In a window robot, air is sucked from a chamber up into a fan. This part closes the chamber and leads the air into the impeller. Millimetres from the fan's axis, z from the glass:

- Chamber: walls 1.8 thick, outside 38 x 90 with R6 corners, tops at z 30; a 2 mm foam gasket goes between, squeezed to 1.4.
- Four posts end at z 31.4, at (±25, ±40), for 2.9 mm screws.
- Fan housing on top, from z 33.4. Its inside follows R35.15 about (−2.15, 0) for +y and R39.65 about (2.35, 0) for −y, with a pocket to (42, 13). It must be centred here.
- Impeller, 22,000 rpm: its eye is 24 across from z 34.4 to 37.7. Little air may leak back round it.
- A silicone tube, bore 2.6, picks up the chamber's pressure at (8, 39.5).
- Suction 2.8 kPa, flow 3 l/s. 50,000 a year.

The suction pulls on this plate with only 2.8 kPa x 34 x 86 mm = 8 N, so a flat ABS moulding 2 mm thick will do, screwed down at the four posts together with the housing. It reaches 1 mm past the chamber's walls all round, which gives the gasket a full seat.

A collar rises from the inlet into the impeller's eye, up to z 37.5. It is 23 mm across, so about 0.5 mm stays free all round the spinning rim. The two overlap for 3 mm, and that long narrow gap is what holds back the leak. The inlet has a tapered mouth and narrows to about 20 mm, where the air moves at 10 m/s.

A lip 1.4 mm high follows the inside of the housing with 0.15 mm of play and centres it. The pressure tube pushes on to a tapered spigot, about 3 mm thick with a 1 mm hole.

The model, in CadQuery:

```python
"""Chamber cover."""

from math import asin, atan2, cos, degrees, hypot, radians, sin, tan
import cadquery as cq

WALL = 2
CLEAR = 3.4
EAR_R = 4.2
CHAMBER_X = 19
CHAMBER_Y = 45
CHAMBER_R = 6
CHAMBER_Z = 30
GASKET_GAP = 1.4
COVER_Z = CHAMBER_Z + GASKET_GAP
FAN_Z = COVER_Z + WALL
FAN_POSTS = [(sx * 25, sy * 40) for sx in (-1, 1) for sy in (-1, 1)]
VOLUTE_START = 33
VOLUTE_HALF = 37.3
VOLUTE_END = 42
VOLUTE_WALL = 1.8
OUTLET_Y = (-19, 13)
EYE_R = 12
SHROUD_Z = (38.3, 41.4)
BARB = (8, 39.5)
BARB_D = 3
BARB_TOP = 41

# the volute's arcs: two half circles, the outlet's corner and the tongue
UPPER_X, UPPER_R = (VOLUTE_START - VOLUTE_HALF) / 2, (VOLUTE_START + VOLUTE_HALF) / 2
LOWER_X, LOWER_R = (VOLUTE_END - VOLUTE_HALF) / 2, (VOLUTE_END + VOLUTE_HALF) / 2
ROUND_R = 3
CORNER = (VOLUTE_END - ROUND_R, OUTLET_Y[1] - ROUND_R)
TONGUE_Y = OUTLET_Y[1] + ROUND_R
TONGUE_ANGLE = asin(TONGUE_Y / (UPPER_R + ROUND_R))
TONGUE = (UPPER_X + (UPPER_R + ROUND_R) * cos(TONGUE_ANGLE), TONGUE_Y)


def turned(points, x=0, y=0, angle=360):
    """A solid of revolution about z through (radius, z) points."""
    return (
        cq.Workplane("XZ", origin=(x, y, 0))
        .polyline(points)
        .close()
        .revolve(angle, (0, 0, 0), (0, 1, 0))
    )


def pin(d, z0, z1, x=0, y=0, lean=0.6):
    """A boss or a core pin: d across at its tip z1, and wider by the draft towards its root z0."""
    return turned([(0, z0), (d / 2 + abs(z1 - z0) * tan(radians(lean)), z0), (d / 2, z1), (0, z1)], x, y)


def volute(grow=0):
    """Two half circles that widen the way the impeller turns, and the pocket under the outlet."""
    r = UPPER_R + grow
    return (
        cq.Workplane("XY", origin=(0, 0, COVER_Z))
        .moveTo(VOLUTE_END + grow, 0)
        .lineTo(VOLUTE_END + grow, CORNER[1])
        .tangentArcPoint((CORNER[0], OUTLET_Y[1] + grow), relative=False)
        .lineTo(TONGUE[0], OUTLET_Y[1] + grow)
        .tangentArcPoint((UPPER_X + r * cos(TONGUE_ANGLE), r * sin(TONGUE_ANGLE)), relative=False)
        .threePointArc((UPPER_X, r), (-VOLUTE_HALF - grow, 0))
        .threePointArc((LOWER_X, -LOWER_R - grow), (VOLUTE_END + grow, 0))
        .close()
    )


def lip_section(at, side=1):
    """The lip's drafted section, with the volute's line at the given distance and its outside towards side."""
    height = 1.4
    slope = height * tan(radians(5))
    points = [(-0.15, 0), (-0.15 - slope, height), (-1.5 + slope, height), (-1.5, 0)]
    return [(at + side * out, FAN_Z + z) for out, z in points]


def lip_arc(x, y, r, start, end, side=1):
    """The lip along an arc about (x, y), from the start angle to the end angle."""
    return turned(lip_section(r, side), angle=end - start).rotate((0, 0, 0), (0, 0, 1), start).translate((x, y, 0))


def plate():
    body = volute(VOLUTE_WALL).extrude(WALL)
    plane = cq.Workplane("XY", origin=(0, 0, COVER_Z))
    for x, y in FAN_POSTS:
        ear = (
            plane.center(x * 0.85, y * 0.85)
            .slot2D(0.3 * hypot(x, y) + 2 * EAR_R, 2 * EAR_R, degrees(atan2(y, x)))
            .extrude(WALL)
        )
        body = body.union(ear)
    chamber = (
        plane.rect(2 * (CHAMBER_X + 1), 2 * (CHAMBER_Y + 1))
        .extrude(WALL)
        .edges("|Z")
        .fillet(CHAMBER_R + 1)
    )
    return body.union(chamber).union(plane.rect(50, 2 * (CHAMBER_Y - 1.5)).extrude(WALL))


cover = plate()

# a lip centres the fan housing, and a collar dips into the impeller's eye
tongue_deg = degrees(TONGUE_ANGLE)
cover = (
    cover.union(lip_arc(UPPER_X, 0, UPPER_R, tongue_deg, 180))
    .union(lip_arc(LOWER_X, 0, LOWER_R, 180, 360))
    .union(cq.Workplane("XZ").polyline(lip_section(VOLUTE_END)).close().extrude(-CORNER[1]))
    .union(lip_arc(*CORNER, ROUND_R, 0, 90))
    .union(
        cq.Workplane("YZ", origin=(TONGUE[0], 0, 0))
        .polyline(lip_section(OUTLET_Y[1]))
        .close()
        .extrude(CORNER[0] - TONGUE[0])
    )
    .union(lip_arc(*TONGUE, ROUND_R, 180 + tongue_deg, 270, side=-1))
)
cover = cover.union(pin(2 * EYE_R - 1.1, FAN_Z, SHROUD_Z[0] - 0.8, lean=1))
cover = cover.cut(
    turned([(0, COVER_Z), (EYE_R - 1, COVER_Z), (EYE_R - 2, COVER_Z + 1.2), (EYE_R - 2.1, SHROUD_Z[0]), (0, SHROUD_Z[0])])
)
cover = cover.union(
    turned(
        [(0, FAN_Z), (BARB_D / 2 + 0.15, FAN_Z), (BARB_D / 2 + 0.05, BARB_TOP - 0.6), (BARB_D / 2 - 0.05, BARB_TOP), (0, BARB_TOP)],
        *BARB,
    )
)
cover = cover.cut(pin(1, COVER_Z, BARB_TOP, *BARB))
cover = cover.cut(
    cq.Workplane("XY", origin=(0, 0, COVER_Z)).pushPoints(FAN_POSTS).circle(CLEAR / 2).extrude(WALL)
)

result = cover
```
